A ball screw in an electric leg runs in two angular-contact bearings, sunk in a housing. Design the piece that holds their outer rings down.

Datum is the bearings' upper face, on the screw's axis. The outer ring is 52 mm outside and 38.6 mm inside. The inner ring, 38.5 mm outside, turns, and so does the 32 mm screw that rises from it. The housing's rim lies 0.8 mm below the datum and has four M5 threads, 15 mm deep, on a 64 mm circle. Two fixed 12 mm rods stand 46 mm either side of the axis.

A polyurethane ring, 38 mm inside and 70 mm outside, will rest on your piece as the end-of-stroke buffer and needs a flat seat. When the leg pulls, the outer rings push up with 12.8 kN at peak. 30 a year.

This is a round, flat piece under a concentrated ring load, so it is turned from C45; the screw holes are drilled and counterbored on the mill. Blackening is enough inside a closed leg.

It is 78 mm across, which leaves 1 mm to each rod, and its 34 mm bore clears the screw by 1 mm. A recess 45 mm wide and 2 mm deep keeps it off the turning inner ring. It touches only the outer ring, which stands 0.8 mm proud of the rim, so the screws always clamp the bearing and never just the housing.

The M5 heads are sunk 5 mm and lie flush under the buffer. The plate is 8 mm thick, so 3 mm remain under each head: 3,200 N / (π × 8.5 × 3) = 40 MPa of shear at peak pull. The four screws see 12,800 / (4 × 14.2) = 225 MPa.

CAD program (CadQuery, mm):

```python
"""Retainer."""

import cadquery as cq

RETAINER_D, RETAINER_T, RETAINER_PCD, RETAINER_TURN, RETAINER_SINK = 78, 8, 64, 15, 5  # the heads are sunk under the buffer
CLEAR = {3: 3.4, 4: 4.5, 5: 5.5, 6: 6.6, 8: 9, 10: 11, 12: 13.5, 16: 17.5}


def make_retainer():
    """Clamps the outer rings."""
    return (
        cq.Workplane("XY")
        .circle(RETAINER_D / 2)
        .extrude(RETAINER_T)
        .faces(">Z")
        .edges()
        .chamfer(0.5)
        .faces("<Z")
        .workplane(origin=(0, 0, 0))
        .cboreHole(34, 45, 2)
        .faces(">Z")
        .workplane(origin=(0, 0, RETAINER_T))
        .polarArray(RETAINER_PCD / 2, RETAINER_TURN, 360, 4)
        .cboreHole(CLEAR[5], 10, RETAINER_SINK)
    )


result = make_retainer()
```
